This is one side of a two-piece duct that carries dust and hair from a robot's port up to a bag. The seam is the plane x = 0, and your half lies on −x; y is measured back from the station's face, z from the floor.

The duct ends at y 230, centred on z 60.6, and at y 152, centred on z 255. Both ends open forward. Each takes a rubber cuff 35.2 mm square and 4 long, which sits on a 32 mm snout of 27 mm bore. The other half carries a tongue on its inner edge, 0.92 thick and 1.2 high, all along the seam; it is ABS, and the joint is never opened. Keep the riser between y 232 and the cover's ribs at y 272.2, and stay within x −21. The duct runs under suction. We need 200,000 a year.

Dust must never meet a narrower place than the port it came through. Inside, the riser is 32 mm deep and the two halves together are 35 wide, against a 27 mm bore. The 35 mm also lets each end grip its cuff with a 0.2 mm squeeze.

A closed duct with two bends can't come off a core in one piece, so it is split along its middle plane. Each half is then an open tray that moulds with a straight pull and 0.5° of draft. I use ABS, to weld to the other half. Walls are 2 mm, and the riser ends at y 272, just clear of the ribs.

The outer bends have 24 mm inside radius, which turns hair upward instead of catching it in a corner. A rebate 1.08 wide and 1.2 deep takes the tongue, lines up the halves and gives the weld a stepped path against leaks.

The model, in build123d:

```python
"""Left duct half."""

from build123d import *

DRAFT = 0.6
WALL = 2  # the duct's walls
SIDE_R = 175
PORT_AT = (-23.5, 36.5)
PORT = 27
FRAME_WALL = 3
RECESS = 6
DOCK_Y = 35
DOCK_Z = 13.5
DOCK_TILT = 3.5
CHAMBER_Y = (RECESS + FRAME_WALL, 145)
BAG_PORT_Z = 255
STATION_DUCT_Y = (236, 272)
SNOUT_END = 234
CUFF_LENGTH = 4
CUFF_WALL = 1.5
WORKPLANES = {"z": (Plane.XY, 1), "y": (Plane.XZ, -1), "x": (Plane.YZ, 1)}  # sketches read (x, y), (x, z) and (y, z)


def outline(*corners):
    """A polygon; a corner's third number is its radius."""
    points = [corner[:2] for corner in corners]
    clockwise = sum(a[0] * b[1] - a[1] * b[0] for a, b in zip(points, points[1:] + points[:1])) < 0
    with BuildSketch() as sketch:
        Polygon(*(points[::-1] if clockwise else points), align=None)
        for x, y, radius in (corner for corner in corners if len(corner) > 2):
            fillet(sketch.vertices().sort_by_distance((x, y, 0))[0], radius)
    return sketch.sketch


def prism(sketch, start, end, draft=DRAFT, along="z"):
    """Solids from a sketch: true to size at start, and narrowing toward end by the draft."""
    plane, way = WORKPLANES[along]
    solids = []
    for face in (face for one in (sketch if isinstance(sketch, list) else [sketch]) for face in one.faces()):
        neutral = Plane((0, 0, way * start), z_dir=(0, 0, way * (end - start)))
        solid = Solid.extrude(face.moved(Location((0, 0, way * start))), (0, 0, way * (end - start)))
        if draft:
            solid = solid.draft([side for side in solid.faces() if abs(side.normal_at().Z) < 0.5], neutral, draft)
        solids.append(solid.moved(plane.location))
    return solids


def pad(sketch, start, end, draft=DRAFT, along="z"):
    add(prism(sketch, start, end, draft, along))


def pocket(sketch, start, end, draft=DRAFT, along="z"):
    add(prism(sketch, start, end, draft, along), mode=Mode.SUBTRACT)


def spot(place, *point):
    return tuple((place * Location(point)).position)


ROBOT = Location((0, DOCK_Y, DOCK_Z), (DOCK_TILT, 0, 0))
STATION_PORT = spot(ROBOT, PORT_AT[0], SIDE_R, PORT_AT[1])[::2]
CUFFS = [(PORT_AT[0], SNOUT_END - CUFF_LENGTH, STATION_PORT[1]), (PORT_AT[0], CHAMBER_Y[1] + FRAME_WALL + 8 - CUFF_LENGTH, BAG_PORT_Z)]
side = -1

(near, far), low, high, half = STATION_DUCT_Y, STATION_PORT[1], BAG_PORT_Z, PORT / 2 + 2.5 + CUFF_WALL
lower, upper = CUFFS[0][1], CUFFS[1][1]
way = lambda wall: outline((lower - 2 * (wall == 0), low - half - wall),
                           (far - WALL + wall, low - half - wall, 24 + wall), (far - WALL + wall, high + half + wall, 24 + wall),
                           (upper - 2 * (wall == 0), high + half + wall), (upper - 2 * (wall == 0), high - half - wall),
                           (near + WALL - wall, high - half - wall, 5 - wall), (near + WALL - wall, low + half + wall, 3 - wall),
                           (lower - 2 * (wall == 0), low + half + wall))
with BuildPart() as duct:
    pad(way(WALL), 0, side * (half + WALL), 0.5, "x")
    pocket(way(0), 0, side * half, 0.5, "x")
    (pad if side > 0 else pocket)(way(1 - 0.08 * side) - way(0), 0, -1.2, 0, "x")

result = duct.part
```
